Needed: the upper half that closes an SFP+ plug, 100,000 a year, from a tool opening along one line. Sizes in mm; x from the middle, y from the nose, z from the underside.
- Outside 13.55×8.55 to y 47.5, less a seat 0.2 deep from y 41.4 for the EMI collar, whose side fingers run on past y 47.5; then matching a rear block 13.9 wide, top z 10.6, to y 56.9.
- Lower half: joint at z 5.2 behind y 10, where its nose roof has its underside at z 7.7; its sides are cut away to z 0.85 from y 29.2 to 42.2, and step up to z 6.3 behind y 52.7. M1.6 screws rise 3.25 above a bed at z 2.45, at x ±3.2, y 38.7.
- Circuit board 11.6 wide to y 26.5, top at z 3.25, to be kept down. The host's connector needs the room below z 5.6 as far as y 10.4.
- Lens block and ferrule on the board, up to 7 wide, top at z 7.15, from y 26.9 to 36.6; two fibres run on from there to the cable, in the middle.
- Chip 5×5, 0.25 W, top at z 4.15, y 20.5, under a soft pad 2.0 thick that wants 10 to 25% squeeze.
- Rocker axle 1.4 at y 43.2, z 1.7, to be kept down; its horns, x ±3.9 to ±5.85, reach z 6.2 and swing 1 each way.
- Slider: arms x ±5.2 to ±5.7, up to z 7.5; bridge top z 10.5 from y 54.5; travels back 2. Its springs, 1.6 across at x ±3.8, z 3.8, lie in the lower half's open pockets to y 52.3.
- Cable at z 5.2: flange 4.5×1.2 at y 48.8, boot flange 6.4×1.2 at y 53, and between them a crimped hexagonal sleeve 3.45 across flats, not to turn.
- Label 10.8×26.4×0.1 on top.

This is a zinc die casting, nickel plated, with its two screw holes drilled and tapped afterwards. Screws at y 38.7 cannot hold the front edge down, so a hook 8.8 mm wide reaches about 0.7 mm under the nose's roof. The cover swings shut about it. The hook's top lies at z 7.6, 0.1 mm under the roof: at z 7.7 it would touch the roof while the joint also touches at z 5.2, and the plating alone would make it bind.

The bosses stand on the lower half's bed and give each screw 3.25 mm of thread, about nine turns. They run on rearward as keepers that end 0.05 mm above the rocker's axle.

A pedestal comes down from the roof and holds a flat seat at z 5.75. That leaves 1.6 mm over the chip, a 20% squeeze on the pad, and a 0.5 mm rim keeps the pad in place.

Channels at the sides clear the slider's arms by 0.2 mm above. The rear edge is cut back round the bridge. The label sits in a recess 0.15 mm deep, which still leaves 0.7 mm of roof.

The model, in CadQuery:

```python
"""Cover."""

from math import cos, radians, tan
import cadquery as cq

WIDTH, HEIGHT, STOP_Y, EDGE_R = 13.55, 8.55, 47.5, 0.3
MOUTH_L, MOUTH_H, INNER_X = 10.4, 5.6, 5.95
NOSE_TOP, NOSE_LOW, NOSE_R = (1.9, 1.6), (3.3, 1.4), 0.7  # lead-ins: length, height
BLOCK_W, BLOCK_Z, BLOCK_CHAMFERS, REAR_Y = 13.9, (-1.4, 10.6), (0.9, 0.5), 56.9
RECESS_Y, RECESS_Z = 49.5, (-0.2, 8.4)  # room for the side fingers' tips
NOTCH_Y, LAND_Y, LAND_X = 54.3, 55.2, 4  # the cover's rear edge, round the slider's bridge
BAND_Y, GROOVE = (41.4, 43.7), 0.2  # the collar's band and its seat
SPLIT_Z, SEAM_Y, SKIRT_Y = 5.2, 10, 29.3  # the castings meet on the cable's axis
KEY_Y, KEY_Z = (51, 52.7), 6.3  # step in the seam of the rear block
DRAFT, CAST_R, PLAY = 1, 0.4, 0.1
FLOOR_Z, ROOF_Z, WALL, LEDGE_X, HOOD_T = 0.85, 7.7, 0.9, 5, 1.5
HOOK_W, HOOK_L = 8.8, 0.8  # the cover's front edge hooks under the nose's roof
SCREW_X = 3.2
SCREW_Y = 38.7
BOSS = 3.7
BOSS_DRAFT = 2.5
BED_Z, FIBRE_WAY = 2.45, 1.3  # the cover's bosses stand on the bed, and the fibres pass between them
SCREW_D = 1.6
TAP_DRILL, TAP_DEPTH, DRILL_DEPTH = 1.25, 4, 4.7
LABEL = (10.8, 26.4)
LABEL_Y = 24.2
LABEL_R = 1
LABEL_SINK, LABEL_GAP = 0.15, 0.15
CARD_W = 9.2
CARD_T = 1
CARD_Z = 2.25
TAIL_Y = 26.5
TRACK_GAP = 0.2
BOARD_TOP = CARD_Z + CARD_T
CHIP, CHIP_H, CHIP_Y = 5, 0.9, 20.5
PAD_T, PAD_R, PAD_SQUEEZE, PAD_RIM = 2, 0.5, 0.4, 0.5
COLLAR_R = 0.4
SLIDER_T = 0.5
SLIDER_X = 5.7
STROKE = 2
SLIDE_PLAY = 0.2
ARM_Y = 40.3
LUG_Y = (44.4, 46)
SPRING_D = 1.6
SPRING_L = 6.3
SPRING_X, SPRING_Z = 3.8, 3.8
CRADLE_Y = LUG_Y[1] + STROKE  # the lugs stop here
PIVOT_Y = 43.2
AXLE_D = 1.4
HORN_X = (3.9, LEDGE_X - 1.5 * PLAY)
TOE_X = (1.6, 2.5)
BED_X = HORN_X[0] - SLIDE_PLAY
ANCHOR_Y, FLANGE_D, FLANGE_L, FIBRE_BORE = 48.8, 4.5, 1.2, 1.2  # only the fibres pass through; they slide in the bore as board and anchor move in their play
BARREL_D = 2.8
SLEEVE_AF = 3.45
YARN_ROOM = 0.1
BOOT_Y = 53
BOOT_D = (5.4, 4.2)
BOOT_FLANGE_D = 6.4
BOOT_FLANGE_L = 1.2
ARM_X = SLIDER_X - SLIDER_T - SLIDE_PLAY
MOUTH_ROOM = (-INNER_X, INNER_X), (-1, MOUTH_L), (0, MOUTH_H)
COVER_ARM_ROOM = (ARM_X, INNER_X), (ARM_Y - 2 * SLIDE_PLAY, REAR_Y + 1), (SPLIT_Z, ROOF_Z)
HORN_ROOM = (BED_X, INNER_X), (PIVOT_Y - STROKE - SLIDE_PLAY, PIVOT_Y + STROKE + SLIDE_PLAY), (SPLIT_Z, ROOF_Z)
TIP_ROOMS = [((WIDTH / 2 - GROOVE - PLAY / 4, WIDTH), (STOP_Y - 2 * PLAY, RECESS_Y), (SPLIT_Z, z)) for z in RECESS_Z]


def drafted(x, y, z, r=0, draft=DRAFT):
    """A block over the ranges x and y that narrows from z[0] to z[1]; one beside the middle comes with its mirror image."""
    root = cq.Plane(origin=(sum(x) / 2, sum(y) / 2, z[0]), xDir=(1, 0, 0), normal=(0, 0, 1 if z[1] > z[0] else -1))
    block = cq.Workplane(root).rect(x[1] - x[0], y[1] - y[0]).extrude(abs(z[1] - z[0]), taper=draft)
    if r:
        block = block.edges("not #Z").fillet(r)
    if x[0] > 0:
        block = block.mirror("YZ", union=True)
    return block


def cored(x, y, z):
    """A drafted pocket from its mouth at z[0] to its floor at z[1], rounded in all its corners."""
    return drafted(x, y, z).edges().filter(lambda edge: abs(edge.Center().z - z[0]) > PLAY).fillet(CAST_R)


def across(outline, x=(-WIDTH, WIDTH)):
    """An outline (y, z), extruded over the range x; one beside the middle comes with its mirror image."""
    prism = cq.Workplane("YZ", origin=(x[0], 0, 0)).polyline(outline).close().extrude(x[1] - x[0])
    if x[0] > 0:
        prism = prism.mirror("YZ", union=True)
    return prism


def turned(outline):
    """An outline (r, z), revolved about z."""
    return cq.Workplane("XZ").polyline(outline).close().revolve(360, (0, 0, 0), (0, 1, 0))


def lean(z):
    """How far a drafted face has fallen back at the height z."""
    return abs(z - SPLIT_Z) * tan(radians(DRAFT))


def shell():
    """The outside that housing and cover share, drafted both ways from their seam."""
    def bar(width, low, high, y):
        right = [(width / 2 - lean(z), z) for z in (low, SPLIT_Z, high)]
        section = right + [(-x, z) for x, z in reversed(right)]
        return cq.Workplane("XZ", origin=(0, y[0], 0)).polyline(section).close().extrude(y[0] - y[1])

    low, high = BLOCK_Z
    block = (
        bar(BLOCK_W, low, high, (STOP_Y, REAR_Y))
        .edges("|Y and <Z").chamfer(BLOCK_CHAMFERS[0])
        .edges("|Y and >Z").chamfer(BLOCK_CHAMFERS[1])
        .intersect(across([(STOP_Y, low), *[(REAR_Y - lean(z), z) for z in (low, SPLIT_Z, high)], (STOP_Y, high)]))
    )
    front = bar(WIDTH, 0, HEIGHT, (0, BAND_Y[0])).edges("|Y and (<Z or >Z)").fillet(EDGE_R)
    seat = (
        bar(WIDTH - 2 * GROOVE, GROOVE, HEIGHT - GROOVE, (BAND_Y[0], STOP_Y))
        .edges("|Y and (<Z or >Z)").fillet(COLLAR_R + PLAY / 2)
    )
    nose = [(NOSE_LOW[0], 0), *[(lean(z), z) for z in (NOSE_LOW[1], SPLIT_Z, HEIGHT - NOSE_TOP[1])], (NOSE_TOP[0], HEIGHT)]
    lead_in = (
        across([(-1, 0), *nose, (-1, HEIGHT)])
        .edges("|X").filter(lambda edge: PLAY / 10 < edge.Center().y < PLAY).fillet(NOSE_R)
    )
    body = front.union(seat).cut(lead_in).union(block)
    for room in TIP_ROOMS:
        body = body.cut(drafted(*room))
    return body


def lower_half(gap):
    """All that lies on the housing's side of the seam."""
    end, low = REAR_Y + 1, BLOCK_Z[0] - 1
    side = across([(-1, low), (end, low), (end, SPLIT_Z), (SEAM_Y + gap, SPLIT_Z), (SEAM_Y + gap + lean(HEIGHT + 1), HEIGHT + 1), (-1, HEIGHT + 1)])
    key = across([(KEY_Y[0] - gap, SPLIT_Z), (end, SPLIT_Z), (end, KEY_Z), (KEY_Y[1] - gap, KEY_Z)], (INNER_X - gap, WIDTH))
    return side.union(key)


def cable_seat():
    """A way for the fibres, a groove for the anchor's flange and the boot's, and a hexagon that keeps the crimped sleeve from turning"""
    sleeve = (SLEEVE_AF + YARN_ROOM) / 2 + PLAY
    steps = [(FIBRE_BORE / 2 + PLAY * 4, CRADLE_Y - 1), (FLANGE_D / 2 + PLAY, ANCHOR_Y - PLAY), (BARREL_D / 2, ANCHOR_Y + FLANGE_L + PLAY),
             (BOOT_FLANGE_D / 2 + PLAY, BOOT_Y), (BOOT_D[0] / 2, BOOT_Y + BOOT_FLANGE_L), (0, REAR_Y + 1)]
    seat = turned([(0, CRADLE_Y - 1), *[p for (r, y), (_, on) in zip(steps, steps[1:]) for p in ((r, y), (r, on))], steps[-1]])
    hexagon = cq.Workplane("XY", origin=(0, 0, ANCHOR_Y)).polygon(6, 2 * sleeve / cos(radians(30))).extrude(BOOT_Y - ANCHOR_Y)
    return seat.union(hexagon).rotate((0, 0, 0), (1, 0, 0), -90).translate((0, 0, SPLIT_Z))


lip_x, lip_z, pad_z = INNER_X - PLAY, BOARD_TOP + PLAY, BOARD_TOP + CHIP_H + PAD_T - PAD_SQUEEZE
skirts = shell().intersect(drafted((INNER_X, WIDTH), (SKIRT_Y, BAND_Y[0]), (SPLIT_Z, FLOOR_Z + PLAY)))
cover = shell().cut(lower_half(PLAY)).union(skirts)

# The hook, clear of the host's connector, with play under the nose's roof
cover = cover.cut(drafted(*MOUTH_ROOM))
cover = cover.union(drafted((-HOOK_W / 2, HOOK_W / 2), (SEAM_Y - HOOK_L, MOUTH_L), (MOUTH_H, ROOF_Z - PLAY), CAST_R))

# A lip inside the housing's walls traps the board, which the pad presses on the ledges; it clears the tracks
cover = cover.union(drafted((-lip_x, lip_x), (MOUTH_L, TAIL_Y), (SPLIT_Z, lip_z), CAST_R))
cover = cover.cut(cored((-LEDGE_X + PLAY, LEDGE_X - PLAY), (MOUTH_L + WALL, SCREW_Y), (lip_z, ROOF_Z)))
cover = cover.cut(drafted((-CARD_W / 2 + 0.2, CARD_W / 2 - 0.2), (SEAM_Y, MOUTH_L + 2 * WALL), (lip_z, lip_z + TRACK_GAP)))

# Pedestal with a seat for the thermal pad
half = CHIP / 2 + WALL
cover = cover.union(drafted((-half, half), (CHIP_Y - half, CHIP_Y + half), (ROOF_Z, pad_z - PAD_RIM), PAD_R))
half = CHIP / 2 + PLAY
cover = cover.cut(drafted((-half, half), (CHIP_Y - half, CHIP_Y + half), (pad_z - PAD_RIM, pad_z), PAD_R))

# Screw bosses, which run on as keepers over the rocker's axle
cover = cover.union(drafted((SCREW_X - BOSS / 2, SCREW_X + BOSS / 2), (SCREW_Y - BOSS / 2, SCREW_Y + BOSS / 2), (ROOF_Z, BED_Z), CAST_R, BOSS_DRAFT))
cover = cover.union(drafted((TOE_X[0] + PLAY, BED_X - PLAY), (SCREW_Y, PIVOT_Y + AXLE_D / 2), (SPLIT_Z, BED_Z), CAST_R))
screw_hole = turned([(0, 0), (SCREW_D / 2, 0), (SCREW_D / 2, TAP_DEPTH), (TAP_DRILL / 2, TAP_DEPTH), (TAP_DRILL / 2, DRILL_DEPTH),
                     (0, DRILL_DEPTH + TAP_DRILL / 2 / tan(radians(59)))])
for x in (-SCREW_X, SCREW_X):
    cover = cover.cut(screw_hole.translate((x, SCREW_Y, BED_Z)))

# Rooms for the fibres, the rocker's horns and the slider's arms
cover = cover.cut(cored((-FIBRE_WAY, FIBRE_WAY), (SCREW_Y - 1, CRADLE_Y), (SPLIT_Z, ROOF_Z)))
cover = cover.cut(drafted(*HORN_ROOM)).cut(drafted(*COVER_ARM_ROOM))

# Ribs close the spring pockets
cover = cover.union(drafted((SPRING_X - WALL / 2, SPRING_X + WALL / 2), (CRADLE_Y, LUG_Y[1] + SPRING_L - 2 * PLAY), (SPLIT_Z, SPRING_Z + SPRING_D / 2 + PLAY)))

# Rear edge round the slider's bridge
cover = cover.cut(drafted((-INNER_X - PLAY, INNER_X + PLAY), (LAND_Y, REAR_Y + 1), (BLOCK_Z[1], SPLIT_Z)))
cover = cover.cut(drafted((LAND_X - PLAY, INNER_X + PLAY), (NOTCH_Y, REAR_Y + 1), (BLOCK_Z[1], SPLIT_Z)))

# Cable seat, cored out above
cover = cover.cut(cable_seat())
cover = cover.cut(cored((-SPRING_X + WALL, SPRING_X - WALL), (ANCHOR_Y + FLANGE_L + 1.5, BOOT_Y + PLAY), (SPLIT_Z, BLOCK_Z[1] - HOOD_T)))
label = (
    cq.Workplane("XY", origin=(0, LABEL_Y, HEIGHT))
    .rect(LABEL[0] + 2 * LABEL_GAP, LABEL[1] + 2 * LABEL_GAP)
    .extrude(-LABEL_SINK)
    .edges("|Z").fillet(LABEL_R + LABEL_GAP)
)
cover = cover.cut(label)

result = cover
```
